When a lifting arm's brake closes, the disc tries to drag the brake shoe along, and this part must take that drag off the piston rod. Datum is the rod's axis on the disc's face, with x toward the disc's centre and y along its motion. The shoe measures 30 mm in x and 64 in y, slides up and down by 3, and is dragged with 704 N either way. The caliper's back plate stands at x = -40, 80 wide. Two sleeves of 20 outside diameter stand on the part at x = -6, y = 79 and 113, 17 above the disc, held by M10 screws from above; through them the whole caliper's 1.4 kN leaves. A fixed flange begins at x = 20.5. Forty a year.

I make it a fork round the shoe, laser-cut from 12 mm S355. That leaves 5 mm over the disc, and the thickness also holds the M10 threads, so no nuts are needed near the disc.

The slot is 64.5 mm wide, 0.25 clear on each side of the shoe, and open toward the disc's centre. The free prong is 11.75 mm wide and 27 long; the other is backed by the ear. Even if the shoe pressed only at the free prong's tip, its root would see 704 × 27.25 / 276 = 70 MPa. The prongs end at x = 12, 8.5 mm short of the flange.

An ear runs out to y = 125 under the sleeves. They stand only 6 mm off the line of the drag, so the force goes into them almost straight, with little twist: 1,408 × 0.006 = 8 N m.

The part in build123d (millimetres):

```python
"""Slew brake guide. x and y start at the rod's axis; z = 0 is the guide's underside, 5 above the disc's face."""

from collections import namedtuple
from functools import cache
from build123d import *

PITCH = {3: 0.5, 4: 0.7, 5: 0.8, 6: 1, 8: 1.25, 10: 1.5, 12: 1.75, 16: 2, 20: 2.5, 9.73: 0.907, 13.16: 1.337, 20.96: 1.814}
SHELF_BACK = 40
LINING = (30, 64)
GUIDE_T = 12
GUIDE_W = 88
GUIDE_REACH = 12
GUIDE_PLAY = 0.25
SLIDE_AT = (-6, 96)
SLIDES_APART = 34
SLIDE_EAR = 12
LOW = (Align.CENTER, Align.CENTER, Align.MIN)
UP, DOWN = (0, 0, 1), (0, 0, -1)
Bore = namedtuple("Bore", "at along d depth blind pitch reamed sink")


def tapped(points, along, d, depth, blind=False):
    return [Bore(tuple(at), along, d, depth, blind, PITCH[d], False, 0) for at in points]


def cut(bores):
    """Sinks holes in the part being built. A blind hole ends in the drill's point, and a blind thread has some plain core under it."""
    for b in bores:
        core, deep = round(b.d - b.pitch - 0.3 * b.reamed, 1), b.depth + 3 * b.pitch
        mouth = Plane(b.at, z_dir=b.along)
        with Locations(mouth):
            Cylinder(b.d / 2, b.depth, align=LOW, mode=Mode.SUBTRACT)
            if b.sink:
                Cone(b.sink / 2, b.d / 2, (b.sink - b.d) / 2, align=LOW, mode=Mode.SUBTRACT)
            if b.blind and core < b.d - 0.1:
                Cylinder(core / 2, deep, align=LOW, mode=Mode.SUBTRACT)
        if b.blind:
            with Locations(mouth.offset(deep)):
                Cone(core / 2, 0, 0.3 * core, align=LOW, mode=Mode.SUBTRACT)


def level(points, z):
    return [(x, y, z) for x, y in points]


def plate(outline, thickness, radius=0, holes=(), bores=()):
    """A flat piece: a polygon with round corners, cut holes (points, diameter) and drilled ones."""
    with BuildPart() as piece:
        with BuildSketch() as flat:
            if isinstance(outline, list):
                Polygon(*outline, align=None)
            elif isinstance(outline, tuple):
                Rectangle(*outline)
            else:
                Circle(outline / 2)
            if radius:
                fillet(flat.vertices(), radius)
            for points, d in holes:
                with Locations(*points):
                    Circle(d / 2, mode=Mode.SUBTRACT)
        extrude(amount=thickness, dir=UP)
        cut(bores)
    return piece.part


SLIDES = [(SLIDE_AT[0], SLIDE_AT[1] + y) for y in (-SLIDES_APART / 2, SLIDES_APART / 2)]
SLEW_GUIDE_BORES = tapped(level(SLIDES, GUIDE_T), DOWN, 10, GUIDE_T)


def slide_ear(root):
    """The ear by which the guide reaches the sleeves, from y = root outward and back to the back plate."""
    x, end = SLIDE_AT[0], SLIDES[1][1] + SLIDE_EAR
    return [(x + SLIDE_EAR, root), (x + SLIDE_EAR, end), (x - SLIDE_EAR, end), (-SHELF_BACK, root)]


def guide_fork():
    """The prongs round the shoe, from -y to +y."""
    x, y = (size / 2 + GUIDE_PLAY for size in LINING)
    return [(GUIDE_REACH, -GUIDE_W / 2), (GUIDE_REACH, -y), (-x, -y), (-x, y), (GUIDE_REACH, y), (GUIDE_REACH, GUIDE_W / 2)]


@cache
def make_slew_brake_guide():
    return plate([(-SHELF_BACK, -GUIDE_W / 2), *guide_fork(), *slide_ear(GUIDE_W / 2)], GUIDE_T, bores=SLEW_GUIDE_BORES)


result = make_slew_brake_guide()
```
